- Keeps a gear lever's ball from spinning about its upright axis while the lever rocks both ways.
- Distances are from the ball's axis, along a horizontal hole in the tower's side: outer face at 28 mm, M8 thread from there to the tower's bore at 17.5 mm.
- The ball's surface is at 17.4 mm. It has an upright slot 6.3 mm wide with its floor at 12.5 mm.
- A copper ring, 8 x 12 x 1 mm, seals the outer face.
- Worst load: 20 Nm of twist on the ball.
- Rain outside, grease and oil mist inside; must not shake loose.
- 1,500 a year, fitted with a spanner.

Twist of 20 Nm, held at about 15.5 mm radius, puts 1.3 kN sideways on the tip. A plain 6 mm tip takes that at 46 MPa in shear and about 150 MPa in bending, and has 0.3 mm play in the slot.

Under its head the screw is 15.5 mm long. With the 1 mm ring, its end stands 13.5 mm from the axis: 3.9 mm inside the ball's surface and 1 mm clear of the slot's floor. It therefore tightens on the ring and never on the ball. The thread stops 11 mm below the head, just short of the tower's bore, so only the smooth tip meets the slot.

The head is a 12 mm hexagon, as wide as the ring. A 2 mm relief below it lets the head seat fully.

C45 is turned from hexagon bar, and the tip is hardened because it rubs at every shift. Paint protects the head, and thread-locker holds the screw.

CAD program (FreeCAD, mm):

```python
"""Guide screw. M8 with a plain tip that keeps the ball from spinning.

z = 0 is the underside of the head, 29 mm from the ball's axis; the tip points to -z, toward the ball.
"""

import math

import FreeCAD as App
import Part
from FreeCAD import Vector

GUIDE_AF = 12
GUIDE_HEAD = 5.5
GUIDE_THREAD = 11
GUIDE_L = 15.5
GUIDE_TIP = 6
GUIDE_RELIEF = (6.4, 2)
GUIDE_SHANK = [(GUIDE_TIP / 2 - 0.4, -GUIDE_L), (GUIDE_TIP / 2, 0.4 - GUIDE_L), (GUIDE_TIP / 2, -GUIDE_THREAD), (4, 1 - GUIDE_THREAD), (4, 0)]


def turned(*points):
    """Revolves an outline of (radius, height) points about z."""
    outline = [Vector(r, 0, z) for r, z in points]
    face = Part.Face(Part.makePolygon(outline + outline[:1]))
    return face.revolve(Vector(0, 0, 0), Vector(0, 0, 1), 360)


def tube(outer, inner, length):
    return Part.makeCylinder(outer / 2, length).cut(Part.makeCylinder(inner / 2, length))


corner = Vector(GUIDE_AF / 2 / math.cos(math.pi / 6), 0, 0)
corners = [App.Rotation(Vector(0, 0, 1), 60 * i).multVec(corner) for i in range(6)]
head = Part.Face(Part.makePolygon(corners + corners[:1])).extrude(Vector(0, 0, GUIDE_HEAD))
head = head.cut(turned((GUIDE_AF / 2 - 0.2, GUIDE_HEAD), (GUIDE_AF / 2 + 1.8, GUIDE_HEAD - 1), (GUIDE_AF, GUIDE_HEAD)))

shank = turned((0, 0), (0, -GUIDE_L), *GUIDE_SHANK)
shank = shank.cut(tube(9, *GUIDE_RELIEF).translated(Vector(0, 0, -GUIDE_RELIEF[1])))

screw = head.fuse(shank).removeSplitter()

result = screw
Part.show(result)
```
